This housing carries the spindle of a wall sanding disc and is also the inner body of the head's tilting joint.

- Datum: the rear face of the belt case, on the spindle's axis; distances run rearward.
- Belt case: 42.1 mm bore, four M4 threads on a 66 mm circle, at 45 degrees to the tilt axis.
- Two bearings, 17 x 35 x 10, at 0 to 10 and 42 to 52 mm. The spindle's 21 mm shoulder lies behind the second, up to 55 mm.
- Tilt axis: at 31 mm. Two 8 mm pins point inward from a ring, 58.8 mm in bore and 16 mm thick, and run in bushes 10 mm across and 5 mm long. The pins end 18.3 mm from the spindle's axis. Tilt must stop at 8 degrees.
- A spring plate is screwed to the rear at 56 mm, with four M4 on a 46 mm circle, two of them in line with the pins.
- Loads: belt pull 500 N, 20 mm in front of the datum; 60 N disc thrust rearward.
- Fine dust. 100 a year.

Bearings, pilot and body share one axis, so the housing is turned from 6061 and anodised.

Its diameter does a second job. At 56 mm it touches the 58.8 mm ring just when the joint has tilted 8 degrees: 29.4 cos 8° - 8 sin 8° = 28.0 mm. No separate stop is needed on this axis.

The bearings sit in 35 mm seats at the two ends, against shoulders of a 29 mm bore. The front shoulder takes the disc's thrust. Their middles are 42 mm apart, so a 500 N belt pull loads the front one with 500 x (25 + 42) / 42 = 800 N.

The bush holes are 10 mm deep and stop 3.5 mm short of the bore, which keeps dust away from the bearings. A 76 mm flange, 6 mm thick, takes the case's screws, and a 42 mm spigot centres the case. Four M4 threads in the rear face hold the spring plate.

The model, in build123d:

```python
"""Spindle housing. z points forward on the spindle's axis, and the belt case's rear face lies at z = 225; the pins lie along x."""

from math import cos, radians, sin, tan
from build123d import *

GIMBAL_Z = 194
GIMBAL_BUSH = (10, 5)
QUILL_D, QUILL_Z, QUILL_PCD = 56, 169, 66
SPINDLE_BEARING = (17, 35, 10)
CASE_Z = 225
PRESS = 0.01
PITCH = {3: 0.5, 4: 0.7, 5: 0.8, 6: 1, 8: 1.25, 10: 1.5, 12: 1.5}
CLEAR = {3: 3.4, 4: 4.5, 5: 5.5, 6: 6.6, 8: 9, 10: 11}
CORE = {3: 2.5, 4: 3.3, 5: 4.2, 6: 5, 8: 6.8, 10: 8.5, 12: 10.5}
X = Vector(1, 0, 0)
Z = Vector(0, 0, 1)
CUT = Mode.SUBTRACT
HANG = (Align.CENTER, Align.CENTER, Align.MAX)


def spots(points, way):
    """Places at these points, with z pointing out of the work along way."""
    return [Plane(tuple(p), z_dir=way).location for p in points]


def circle(pcd, n, start=0):
    return [(pcd / 2 * cos(radians(start + 360 * k / n)), pcd / 2 * sin(radians(start + 360 * k / n))) for k in range(n)]


def on_z(points, z, way=1):
    return spots([(x, y, z) for x, y in points], Z * way)


def on_x(points, x, way=1):
    return spots([(x, y, z) for y, z in points], X * way)


def sunk(places, by):
    return [p * Pos(0, 0, -by) for p in places]


def outline(points, plane=Plane.XY):
    """A face through points (u, v) or (u, v, corner radius)."""
    area = sum(a[0] * b[1] - a[1] * b[0] for a, b in zip(points, [*points[1:], points[0]]))
    with BuildSketch() as face:
        Polygon(*[p[:2] for p in (points if area > 0 else points[::-1])], align=None)
        for u, v, *r in points:
            if r and r[0]:
                fillet(face.vertices().sort_by_distance((u, v, 0))[0], r[0])
    return plane * face.sketch


def turned(profile, mode=Mode.ADD):
    """Revolves a profile of (diameter, z) or (diameter, z, chamfer) about z."""
    points = []
    for k, (d, z, *c) in enumerate(profile):
        here = Vector(d / 2, z)
        beside = [Vector(q[0] / 2, q[1]) for q in (profile[k - 1], profile[(k + 1) % len(profile)])]
        points += [here + (q - here).normalized() * c[0] for q in beside] if any(c) else [here]
    revolve(outline([(p.X, p.Y) for p in points], Plane.XZ), Axis.Z, mode=mode)


def holes(places, d, depth):
    with Locations(*places):
        Cylinder(d / 2, depth, align=HANG, mode=CUT)


def clearance(places, m, depth):
    holes(places, CLEAR[m], depth)


def blind(places, d, depth):
    """A drilled hole that ends in the drill's point."""
    holes(places, d, depth)
    with Locations(*sunk(places, depth)):
        Cone(0, d / 2, d / 2 * tan(radians(31)), align=HANG, mode=CUT)


def tapped(places, m, depth):
    """A blind thread, drilled three pitches deeper."""
    holes(places, m, depth)
    blind(places, CORE[m], depth + 3 * PITCH[m])


def quill_sides(x):
    return on_x([(0, GIMBAL_Z)], x) + on_x([(0, GIMBAL_Z)], -x, -1)


seat, width = SPINDLE_BEARING[1] - PRESS, SPINDLE_BEARING[2]
with BuildPart() as quill:
    turned([(seat, QUILL_Z, 0.5), (QUILL_D, QUILL_Z, 0.5), (QUILL_D, CASE_Z - 6), (76, CASE_Z - 6, 0.5), (76, CASE_Z, 0.5), (42, CASE_Z), (42, CASE_Z + 3, 0.5), (seat, CASE_Z + 3, 0.5),
            (seat, CASE_Z - width), (29, CASE_Z - width), (29, QUILL_Z + 4 + width), (seat, QUILL_Z + 4 + width)])
    holes(quill_sides(QUILL_D / 2), GIMBAL_BUSH[0], 10)
    clearance(on_z(circle(QUILL_PCD, 4, 45), CASE_Z), 4, 6)
    tapped(on_z(circle(46, 4), QUILL_Z, -1), 4, 8)

result = quill.part
```
